- Front or rear wall of a drip tray below process valves. It keeps splashes in, and the tray hangs from it.
- Datum: middle of the wall's foot, on its outer face.
- Side walls: inner faces 713 mm to the left and right. From about 147 mm up they lean inward at 45 degrees, to a height of 174 mm.
- Floor: 2 mm sheet, level along the foot, against the inner face.
- Hanging tabs: 45 mm wide, welded to the outer face at ±667 mm, from 56 to 141 mm up, 110 N each.
- Outside: a frame tube only 5 mm away.
- Inside: the nearest valves drip from sleeves that end 201 mm up, 44 mm inward at the closest. Their drips must fall free into the tray.
- Hot cleaning liquid and rinse water.
- 80 a year for both ends.

Drops fall 170 to 200 mm and splash, so a plain upright wall would let some out over its top.

- **Rim:** above 146 mm the sheet bends inward at 45 degrees for 36 mm and turns splashes back. Its edge ends 28 mm inside the outer face, which leaves 16 mm to the nearest dripping sleeve. The fold also stiffens the long upper edge.
- **Direction:** the rim leans only inward, as there is just 5 mm to the frame outside.
- **Rim ends:** cut back at an angle, so that they meet the side walls' sloping rims in a mitre that can be welded shut.
- **Length:** 1426 mm, to fit between the side walls.
- **Outer face:** flat from the foot to the bend, so the tabs lie fully against it. They sit near the corners, where the side walls brace the sheet.
- **Making:** 2 mm 304, laser-cut, with one bend of 2 mm inside radius, then bead-blasted and passivated. The floor is equally thick, which suits the long weld along the foot.

CAD program (FreeCAD, mm):

```python
"""Tray end wall. Along x, its outer face on y = 0; the splash rim leans toward +y and is mitred to its neighbours."""

from math import cos, pi, sin

import FreeCAD as App
import Part
from FreeCAD import Vector

TRAY_W = 1430
TRAY_T = 2
TRAY_WALL_H = 146
TRAY_RIM = 36

length = TRAY_W - 2 * TRAY_T
inside = TRAY_W - 2 * TRAY_T

t, top, half = TRAY_T, TRAY_WALL_H, inside / 2 - 2
outer, inner = [Vector(-half, 2 * t - r * cos(pi / 4), top + r * sin(pi / 4)) for r in (2 * t, t)]
outer_mid, inner_mid = [Vector(-half, 2 * t - r * cos(pi / 8), top + r * sin(pi / 8)) for r in (2 * t, t)]
outer_start, inner_start = Vector(-half, 0, top), Vector(-half, t, top)
tip = half - TRAY_RIM * cos(pi / 4)

wall = Part.makeBox(length, t, top, Vector(-length / 2, 0, 0))

bend_profile = Part.Wire([
    Part.Arc(outer_start, outer_mid, outer).toShape(),
    Part.LineSegment(outer, inner).toShape(),
    Part.Arc(inner, inner_mid, inner_start).toShape(),
    Part.LineSegment(inner_start, outer_start).toShape(),
])
bend = Part.Face(bend_profile).extrude(Vector(2 * half, 0, 0))

root = Vector(0, inner.y, inner.z)
rise = Vector(0, TRAY_RIM * cos(pi / 4), TRAY_RIM * sin(pi / 4))
rim_profile = Part.makePolygon([
    root + Vector(-half, 0, 0),
    root + Vector(half, 0, 0),
    root + rise + Vector(tip, 0, 0),
    root + rise + Vector(-tip, 0, 0),
    root + Vector(-half, 0, 0),
])
rim = Part.Face(rim_profile).extrude(Vector(0, -t * cos(pi / 4), t * sin(pi / 4)))

result = wall.multiFuse([bend, rim]).removeSplitter()
Part.show(result)
```
